We need the cover for the long side of a driverless vehicle's chassis, 120 a year. It is seen by everyone and is taken off to change a drive wheel.

Heights are from the floor, lengths from the middle of the side. The neighbouring end covers begin 430.5 mm to each side. At each of these seams a frame flat offers M5 threads at 417 mm, 75 and 215 mm high. The safety scanners look out above 240 mm, so nothing may stand higher.

A black kick panel lies flat behind the cover, from 34 to 135 mm high and 804 mm long. It is held to the cover by M5 screws at the middle and 250 mm to each side, 122 mm high. Shoes scuff it, so it must show up to 100 mm high over the middle 450 mm. From 390 mm outward the cover comes down to 55 mm or lower.

Two more frame flats, 50 mm wide, stand 135 mm to each side of the middle. They touch the kick panel's back and reach up to 235 mm. The floor of the scanners' slot, 238 to 240 mm high, ends 0.5 mm behind the cover.

Everything behind the cover is flat, so the cover is a flat sheet too: 1.5 mm DC01, laser-cut and powder coated red. It needs no folds, because the frame flats at the seams hold its ends, the other two back its lower middle through the kick panel, and the slot's floor stops its top edge after 0.5 mm. Cover and kick panel alone would be too soft over the 834 mm between the seam screws.

It is 859 mm long, which leaves a 1 mm seam at each end, and its top edge stops at 240 mm, level with the scanners' slot. The lower edge runs at 52 mm near the ends and rises in an arch to 108 mm over the middle, where the black panel shows. The arch has large radii, 120 and 90 mm.

Seven 5.5 mm holes take the screws: four at the seams and three for the kick panel. Those three keep at least 14 mm between their centres and the arch's edge. With the four seam screws out, cover and kick panel come away together and the wheel is free.

The part in OpenSCAD (millimetres):

```openscad
// Side skirt.

$fn = 96;

CLEAR_5 = 5.5;  // M5 clearance hole
SHEET = 1.5;  // steel covers
SIDES = [-1, 1];
WIDTH = 760;
SLOT_LOW = 240;
// where side and end skirts meet
SEAM_X = 430;
SEAM_GAP = 1;
// the arch over the kick panel: heights, half lengths
SKIRT_LOW = 52;
ARCH_TOP = 108;
ARCH_FOOT = 350;
ARCH_CROWN = 250;
CROWN_R = 120;
FOOT_R = 90;
KICK_SCREWS = [for (x = [-ARCH_CROWN, 0, ARCH_CROWN]) [x, 122]];
SKIRT_SCREW_Z = [75, 215];
SKIRT_SCREW_OFF = 13;

SIDE_SKIRT_SCREWS = [for (side = SIDES, z = SKIRT_SCREW_Z) [side * (SEAM_X - SKIRT_SCREW_OFF), z]];

// Points of an arc about centre, from angle a to angle b.
function arc(centre, r, a, b, steps = 24) =
    [for (i = [0:steps]) let (t = a + (b - a) * i / steps) centre + r * [cos(t), sin(t)]];

// The whole of an outline that is symmetric about its v axis.
function mirrored(corners) =
    concat(corners, [for (i = [len(corners) - 1:-1:0]) [-corners[i][0], corners[i][1]]]);

end = SEAM_X - SEAM_GAP / 2;
slope = atan2(ARCH_TOP - SKIRT_LOW, ARCH_FOOT - ARCH_CROWN);
corners = concat(
    arc([ARCH_CROWN - CROWN_R * tan(slope / 2), ARCH_TOP - CROWN_R], CROWN_R, 90, 90 - slope),
    arc([ARCH_FOOT + FOOT_R * tan(slope / 2), SKIRT_LOW + FOOT_R], FOOT_R, 270 - slope, 270),
    [[end, SKIRT_LOW], [end, SLOT_LOW]]
);

module skirt() {
    translate([0, SHEET - WIDTH / 2, 0])
        rotate([90, 0, 0])
            linear_extrude(SHEET)
                difference() {
                    polygon(mirrored(corners));
                    for (point = concat(SIDE_SKIRT_SCREWS, KICK_SCREWS))
                        translate(point)
                            circle(d = CLEAR_5);
                }
}

skirt();
```
